- Rear hinge pin of a rocking AGV axle, which swings ±6° under load.
- Distances run rearward from the front face of the iron case's wall.
- Case: 25 mm bore through two walls, 0 to 17.4 mm and 44.7 to 58 mm.
- Between them hangs a fixed lug, 24 mm thick, with two bronze-PTFE bushes of 25 mm bore, each 10 mm long in the lug.
- An M8 set screw comes down 9 mm from the front face and must stop the pin from sliding and turning in the case.
- Load: up to 16.9 kN across the pin.
- A motor stands 8 mm behind the case. In front is an open pocket about 57 mm long, so for repair the pin has to leave forward.
- Damp dust, no grease. 400 a year.

The bushes rub on the pin without grease, so its surface must be hard and smooth: 42CrMo4, turned, hardened and ground, then hard-chromed and ground again to 24.96 mm over the chrome, a slide fit in the 25 mm bores. Left bare, it would rust in the damp dust. The rust would wear away the PTFE, and could hold the pin fast in the iron when it has to come out. The chrome therefore covers the whole ground surface, seats included, and is at least 0.02 mm thick after the last grinding, so the steel under it measures 24.92 mm at most. The pin is baked soon after plating, to drive out the hydrogen that could crack the hardened steel.

Taken as a point load in mid-span between the middles of the pin's two seats, about 41 mm apart, 16.9 kN bends the pin with 172 N m. That is about 113 N/mm², low for this steel. The bushes see 16.9 kN / (25 × 20) = 34 N/mm².

The pin is 54 mm long and ends about 2 mm inside each face. It therefore fits the 57 mm pocket when it is drawn forward. An M8 thread in its front end takes a screw to pull on.

The set screw presses into a groove 8.2 mm wide and 23 mm in diameter, 7 mm from the front end. It locks the pin lengthwise even if it loosens a little, and any burr it raises stays below the ground surface. The round groove does not stop the pin from turning; friction does. At a friction of 0.1 the bushes drag on the pin with 16.9 kN × 0.1 × 12.5 mm = 21 N m, while its seats in the iron, at 0.15, hold it with 32 N m, and the screw's grip adds to that. The groove lies within the front wall, away from the highest bending. Both ends have 1 mm chamfers to lead in.

The model, in build123d:

```python
"""Rear pin. z runs rearward from its front end, which lies 2 mm behind the front face of the case's wall.

TOWER_REAR, WELL_Y, SET_SCREW_Y and REAR_PIN_Y count rearward from the axle, which lies 15 mm in front of that face.
"""

from build123d import *

SLIP = 0.04
PITCH = {2: 0.4, 4: 0.7, 5: 0.8, 6: 1, 8: 1.25, 10: 1.5, 12: 1.5, 22: 1, 24: 1.5, 30: 1.5}  # fine from M12 on
BUSH = (25, 28, 11.5)
TOWER_REAR = 72
WELL_Y = (-43, 16)
SET_SCREW_Y = (-58, 24)
PIN_D = BUSH[0]
PIN_GROOVE_D, PIN_GROOVE_W = 23, 8.2  # for the set screw
REAR_PIN_Y, PIN_THREAD = (WELL_Y[1] + 1, TOWER_REAR - 1), 12
DOWN = (Align.CENTER, Align.CENTER, Align.MAX)


def section(corners):
    """Half section for a revolve about z. A corner is (diameter, z); a third number chamfers it, or rounds it if negative."""
    with BuildSketch() as sketch:
        Polygon(*[(d / 2, z) for d, z, *_ in corners], align=None)
        for d, z, *edge in corners:
            if edge:
                corner = sketch.vertices().sort_by_distance((d / 2, z, 0))[0]
                chamfer(corner, edge[0]) if edge[0] > 0 else fillet(corner, -edge[0])
    return Plane.XZ * sketch.sketch


def groove(root, start, width):
    return section([(root, start), (2 * root, start), (2 * root, start + width), (root, start + width)])


def solid(corners):
    """The section of a turned piece without a bore."""
    return section([(0, corners[0][1]), *corners, (0, corners[-1][1])])


def drill(diameter, depth):
    Cylinder(diameter / 2, depth, align=DOWN, mode=Mode.SUBTRACT)


def tap(size, depth):
    """A blind thread, drilled two and a half pitches deeper."""
    drill(size, depth)
    drill(size - PITCH[size], depth + 2.5 * PITCH[size])


PIN_SHANK = PIN_D - SLIP  # over the hard chrome
REAR_PIN_L = REAR_PIN_Y[1] - REAR_PIN_Y[0]
REAR_PIN_OUT = [(PIN_SHANK, 0, 1), (PIN_SHANK, REAR_PIN_L, 1)]
REAR_GROOVE = SET_SCREW_Y[1] - REAR_PIN_Y[0]

with BuildPart() as pin:
    revolve(solid(REAR_PIN_OUT), Axis.Z)
    revolve(groove(PIN_GROOVE_D, REAR_GROOVE - PIN_GROOVE_W / 2, PIN_GROOVE_W), Axis.Z, mode=Mode.SUBTRACT)
    with Locations(Plane((0, 0, 0), z_dir=(0, 0, -1))):
        tap(8, PIN_THREAD)  # to draw it forward into the pocket

result = pin.part
```
